Plug for the motor end of a drone's arm tube. It anchors a shock cord that runs down the tube, and leads three wires out past the tube's sharp cut edge.
- Tube: 38 mm bore, 42 mm outside. Datum is its cut end.
- An M4 screw comes radially through the tube wall 11 mm in from the end. Its tip reaches to 15.5 mm from the axis.
- Cord: 4 mm, on the axis, with a crimped stop 7 mm across and 6 mm long. It pulls with up to 26 N.
- Wires: two of 7.5 mm and one of 4 mm. They are potted into a motor controller just beyond the tube's end and can't be threaded through holes. They leave it parallel to the tube and evenly spaced round its axis, the thick ones' middles 10.4 mm and the thin one's 12.15 mm from it, with a thick one 30° round from the screw.
- Only 6 mm is free beyond the tube's end on the axis, and 4.6 mm at the rim, as the controller's face leans by 4°.
- 400 a year.

Since the wires can't be threaded, each gets a notch open to the outside, with a rounded bottom. They are laid in before the plug enters the tube, and the bore then closes the notches. In place, every wire lies 4.8 mm inside the tube's bore, and a 2 mm flange as wide as the tube covers the cut edge between the notches. The notches don't hold the wires down; the controller does, so close to the edge that even a wire bent to a radius of three diameters strays less than 2 mm outward there.

The body is 37.4 mm across and 18 mm long. The radial screw drops into a blind hole of 4.4 mm, which ends 14 mm from the axis, 1.5 mm past the screw's tip. It stops both turning and sliding, so no glue is needed and the plug can come out again.

The cord runs through a 4.6 mm hole. Its stop sits in a counterbore 8 mm deep, so it doesn't take up the little room outside. At 26 N, printed PA12 is hardly loaded.

The model, in FreeCAD:

```python
"""Cord anchor."""

import math
import FreeCAD as App
import Part
from FreeCAD import Vector

TUBE_D = 42
TUBE_BORE = 38
TUBE_START, TUBE_L = 10, 692
ARM_LEAD_D = 7.5
SIGNAL_D = 4
SPOOL_D, SPOOL_LEAD_R, SPOOL_ANGLES = TUBE_BORE - 0.6, 10.4, (60, -60, 180)  # a notch for each lead
ANCHOR_L = 18
ANCHOR_FLANGE = 2
CORD_D = 4
CORD_STOP = (7, 6)
CORD_SEAT = 8
ANCHOR_X = TUBE_START + TUBE_L - ANCHOR_L
POD_REACH = 658
CLAMP_PITCH = 66
X_DIR = Vector(1, 0, 0)


def rod(d, x0, x1):
    return Part.makeCylinder(d / 2, x1 - x0, Vector(x0, 0, 0), X_DIR)


def notch(d, x0, x1):
    """A notch towards +y, with its inner corners rounded."""
    r = d / 2
    h = r + 0.1
    y0 = SPOOL_LEAD_R + ARM_LEAD_D / 2 - d
    yc, zc = y0 + r, h - r
    k = r * math.sqrt(0.5)
    outer_low, outer_high = Vector(x0, TUBE_D, -h), Vector(x0, TUBE_D, h)
    high, inner_high = Vector(x0, yc, h), Vector(x0, y0, zc)
    inner_low, low = Vector(x0, y0, -zc), Vector(x0, yc, -h)
    wire = Part.Wire([
        Part.makeLine(outer_low, outer_high),
        Part.makeLine(outer_high, high),
        Part.Arc(high, Vector(x0, yc - k, zc + k), inner_high).toShape(),
        Part.makeLine(inner_high, inner_low),
        Part.Arc(inner_low, Vector(x0, yc - k, -zc - k), low).toShape(),
        Part.makeLine(low, outer_low),
    ])
    return Part.Face(wire).extrude(Vector(x1 - x0, 0, 0))


def spool_ways(x0, x1):
    """A notch for each lead, and the hole for the cord."""
    ways = []
    for angle, d in zip(SPOOL_ANGLES, (ARM_LEAD_D, ARM_LEAD_D, SIGNAL_D)):
        ways.append(notch(d, x0, x1).rotated(Vector(0, 0, 0), X_DIR, angle))
    ways.append(rod(CORD_D + 0.6, x0, x1))
    return ways


def make_cord_anchor():
    """It holds the cord's far end, and keeps the leads off the tube's cut edge; a screw through the tube's wall reaches into it from -z.
    x = 0 is the plug's inner end, and x points out of the tube, whose cut end lies at x = 18."""
    end = ANCHOR_L + ANCHOR_FLANGE
    anchor = rod(SPOOL_D, 0, ANCHOR_L)
    anchor = anchor.makeChamfer(1, [e for e in anchor.Edges if abs(e.CenterOfMass.x) < 1e-3])
    anchor = anchor.fuse(rod(TUBE_D, ANCHOR_L, end)).removeSplitter()
    for way in spool_ways(0, end):
        anchor = anchor.cut(way)
    anchor = anchor.cut(rod(CORD_STOP[0] + 0.6, end - CORD_SEAT, end))
    screw_x = POD_REACH + CLAMP_PITCH / 2 - ANCHOR_X
    anchor = anchor.cut(Part.makeCylinder(4.4 / 2, 5 - TUBE_BORE / 2 + TUBE_D, Vector(screw_x, 0, -TUBE_D)))
    return anchor.removeSplitter()


result = make_cord_anchor()
Part.show(result)
```
